This shaft drives the base gear of a small robot at up to 4200 rpm and 2.9 N m, while a fixed cable tube 18 mm across stands inside it. With the motor's front face as zero and the gear ahead, 6805 bearings (25 mm bore, 7 wide) lie at −50 to −43 and −8 to −1, the magnet rotor (27.05 mm bore) at −34 to −16, a seal lip runs on 25 mm between 0.5 and 4.5, and the gear's wave generator (24.02 mm bore) starts at 22, with a tube seal inside it from 35; brake hub and encoder ring, also bored 24.02 and, like the wave generator, with a flat along the bore 11.51 mm from the axis, sit behind −50, and the encoder's back is at −78. Hubs must come off for service, and 600 shafts are needed a year.

The cable tube decides this part more than the torque does. A 20 mm bore leaves 1 mm round the tube, and the 24 mm ends are then 2 mm thick. At 2.9 N m their shear stress is 2900 × 12/16,860 = 2 MPa, so a plain medium-carbon steel, C45, is strong enough.

It is turned, with the bearing seats ground to 25.005 mm for a light press. The diameters fall from a 30 mm collar toward both ends, so every piece slides on from its own end: the rotor against the collar, each bearing against a 27 mm shoulder. The rotor is bonded; over 27 × 18 mm the glue sees only 0.14 MPa.

The seal's track is hardened. At 4200 rpm it passes the lip at π × 0.025 × 70 = 5.5 m/s, which asks for 55 HRC, and plain C45 stays under 30, so the lip would wear a groove and leak. The drawing therefore calls for induction hardening to 55 HRC from 0 to 5 mm, about 0.5 mm deep, and then plunge grinding, which leaves no spiral to pump grease past the lip. The bearing seats are ground after the hardening too, since its heat can warp the shaft.

The hubs are held by set screws on flats 0.5 mm deep, which leave 1.5 mm of wall; the wave generator has a second screw, 72° from the first. Each screw raises a burr, and the hub, whose bore follows both the driving flat and the round, has only 0.01 mm of play a side, so on a plain flat or on the round the burr could jam the hub when it is pulled off. The driving flats therefore have a recess under each hub's first screw, 4 mm across and 0.3 mm deep, at 24.5, −54.5 and −70.7 mm, which keeps the burr below the flat and leaves 1.2 mm of wall. Under the second screw, where the bore is round, the shaft has a second flat, also 0.5 mm deep, from 22 to 27 mm and 72° from the first, anticlockwise as seen from the gear. The shaft is 111 mm long and ends at 34.5, half a millimetre before the tube seal.

The part in FreeCAD (millimetres):

```python
"""A1 motor shaft."""

import math
import FreeCAD as App
import Part
from FreeCAD import Vector

FLAT = 0.5
K5 = 0.005
BEARING_BORE, BEARING_WIDTH = 25, 7  # 6805
TUBE_SEAL_WIDTH = 4
GEAR_HEIGHT, GEAR_WAVE_WIDTH, GEAR_BORE = 42, 12, 24
WAVE_SETBACK = 3
WAVE_HUB = 5
WINDING, STACK, MOTOR_BORE = 32, 18, 20
BRAKE_LENGTH, ENCODER_LENGTH = 18, 9
BEARING_LIP = 1
BRAKE_PILOT = 1


def half_section(profile):
    """The face that a profile of (radius, height) encloses, to revolve about Z."""
    points = [Vector(r, 0, z) for r, z in profile]
    return Part.Face(Part.makePolygon(points + points[:1]))


def flat_on(d, z0, z1):
    """What a driving flat takes off a shaft of diameter d."""
    return Part.makeBox(2, 2 * d, z1 - z0, Vector(d / 2 - FLAT, -d, z0))


def stepped(start, steps, inside=False, lead=0.3):
    """The corners of steps (diameter, up to height), with a chamfer on every edge that stands out."""
    s, corners = -1 if inside else 1, []
    for k, (d, end) in enumerate(steps):
        r, low = d / 2, steps[k - 1][1] if k else start
        rises = [s * (d - steps[j][0]) / 2 if 0 <= j < len(steps) else math.inf for j in (k - 1, k + 1)]
        a, b = (min(lead, max(rise, 0) * 0.4, (end - low) / 3) for rise in rises)
        corners += [(r - s * a, low), (r, low + a)] if a else [(r, low)]
        corners += [(r, end - b), (r - s * b, end)] if b else [(r, end)]
    return corners


shield_depth = BEARING_WIDTH + 1
cup_depth = shield_depth + WINDING + 2
case_length = cup_depth + BEARING_LIP + BEARING_WIDTH + BRAKE_PILOT
motor_length = case_length + BRAKE_LENGTH + ENCODER_LENGTH

# From the flange to the shoulders on which stator and rotor sit
stack_depth = shield_depth + 1 + (WINDING + STACK) / 2

# The length of shaft in a wave generator; a hollow shaft ends short of the seal that runs on the cable tube
hub = (GEAR_HEIGHT - WAVE_SETBACK - GEAR_WAVE_WIDTH - WAVE_HUB,
       GEAR_HEIGHT - WAVE_SETBACK - (TUBE_SEAL_WIDTH + 0.5))

BURR_RECESS = (4, 0.3)  # across and deep
FIRST_SCREWS = (24.5, -54.5, -70.7)  # heights of those of the wave generator, the brake hub and the encoder ring
SECOND_SCREW = 72  # degrees from the driving flat to the wave generator's second screw


def make_a1_motor_shaft():
    """Recesses and a second flat keep the set screws' burrs clear of the hubs' bores."""
    # The seal's track, from 0 to 5, is induction-hardened to 55 HRC, about 0.5 deep, and then plunge-ground
    d, tail, neck = BEARING_BORE, 1.5 - motor_length, BRAKE_PILOT - case_length
    steps = [(d - 1, neck), (d + K5, neck + BEARING_WIDTH), (d + 2, -stack_depth - 3), (d + 5, -stack_depth),
             (d + 2, -shield_depth), (d + K5, hub[0]), (d - 1, hub[1])]
    outside = stepped(tail, steps)
    bore = stepped(tail, [(MOTOR_BORE, hub[1])], inside=True)
    shaft = half_section(outside + bore[::-1]).revolve(Vector(0, 0, 0), Vector(0, 0, 1), 360)

    for flat in (flat_on(d - 1, *hub), flat_on(d - 1, tail, neck)):
        shaft = shaft.cut(flat)
    second_flat = flat_on(GEAR_BORE, hub[0], hub[0] + WAVE_HUB)
    second_flat.rotate(Vector(0, 0, 0), Vector(0, 0, 1), SECOND_SCREW)
    shaft = shaft.cut(second_flat)

    across, deep = BURR_RECESS
    for z in FIRST_SCREWS:
        start = Vector(GEAR_BORE / 2 - FLAT - deep, 0, z)
        shaft = shaft.cut(Part.makeCylinder(across / 2, deep + 1, start, Vector(1, 0, 0)))
    return shaft.removeSplitter()


result = make_a1_motor_shaft()
Part.show(result)
```
